- Swings a gripping post about a driven shaft in a robot's hand.
- Datum: the shaft's axis, at the shoulder under its square end, z = 0.
- Shaft end: 5.46 mm square, 5.5 mm high, with an M3 thread in it for a screw and a 9 mm washer.
- The post is 12.5 mm across. It stands parallel to the shaft, 37 mm away, with its foot at z = 22.5, and an M4 screw holds it from below.
- The post is pushed at z = 38, square to the line from the shaft, with 80 N in a full grip, or 250 N if this finger alone is blocked. On a 110 mm container another 140 N pulls along that line, or 440 N if the finger is blocked alone.
- Below z = 0 a fixed cover lies 0.5 mm away.
- Wet, sticky containers; cleaned often.
- 1,500 a year.

The post's foot lies 22.5 mm above the shoulder, so the arm is cranked: 6 mm thick, rising by 16.5 mm between two 13 mm round ends. Milled from solid, most of the block would be chips. As an investment casting it needs its gate ground off, a drilled 4.5 mm hole and a broached square, 5.5 mm wide. The hub is 6 mm high, half a millimetre more than the shaft's end, so the washer clamps it. The steel is 17-4 PH, which stands the wet and the cleaning about as well as 304 once it is passivated. It is aged before the drilling and broaching, so the square keeps its size, though the harder steel wears the broach faster. At sharp inner corners a casting can tear, and dirt stays, so those where the arm bends and meets its round ends have 1 mm radii.

The weak section is the root of the arm, 9 × 6 mm. There 80 N makes 32 MPa in bending and 37 MPa in twist, about 72 MPa combined; the 140 N lengthwise pull raises that to about 140. At 250 N, with the finger blocked alone, it comes to some 225 MPa, around the yield of 304. On a 110 mm container the 440 N pull comes on top and makes about 440 MPa, twice that yield: there a finger of 304 would bend for good. So the casting is of 17-4 PH stainless steel, aged to a yield of at least 700 MPa. That is 1.6 times the worst stress, and the arm stays slim.

The model, in CadQuery:

```python
"""Finger, an investment casting in 17-4 PH stainless steel, aged to a yield of at least 700 MPa."""

import cadquery as cq

ON_FLOOR = (True, True, False)
CLEAR = {2: 2.4, 2.5: 2.9, 3: 3.4, 4: 4.5, 6: 6.6, 8: 8.5}
TRI_SQUARE = 5.5
FINGER_L = 37
FINGER_W = 9
FINGER_HUB_D = 13
FINGER_T = 6
FINGER_RISE = 16.5
FINGER_BLEND = 1  # radius of the casting's inner corners


def finger_blank():
    """A cranked arm from the pivot to the tip."""
    knee = FINGER_HUB_D / 2 + 0.5
    height = FINGER_RISE + FINGER_T
    profile = (
        cq.Workplane("XZ")
        .polyline([(-knee, 0), (knee + 2, 0), (FINGER_L - knee, FINGER_RISE), (FINGER_L + knee, FINGER_RISE), (FINGER_L + knee, height),
                   (FINGER_L - knee - 2, height), (knee, FINGER_T), (-knee, FINGER_T)])
        .close()
        .extrude(FINGER_HUB_D, both=True)
    )
    plan = (
        cq.Workplane("XY")
        .pushPoints([(0, 0), (FINGER_L, 0)])
        .circle(FINGER_HUB_D / 2)
        .extrude(height)
        .union(cq.Workplane("XY").box(FINGER_L, FINGER_W, height, centered=(False, True, False)))
    )
    finger = profile.intersect(plan)
    # Inner corners: upright ones at the round ends, level ones at the bends
    upright = finger.edges("|Z").filter(lambda e: abs(e.Center().y) > 0.01).vals()
    bends = finger.edges("|Y").filter(lambda e: 0.01 < e.Center().z < height - 0.01).vals()
    return finger.newObject([*upright, *bends]).fillet(FINGER_BLEND)


result = (
    finger_blank()
    .cut(cq.Workplane("XY").box(TRI_SQUARE, TRI_SQUARE, FINGER_T, centered=ON_FLOOR))
    .cut(cq.Workplane("XY", origin=(FINGER_L, 0, FINGER_RISE)).circle(CLEAR[4] / 2).extrude(FINGER_T))
)
```
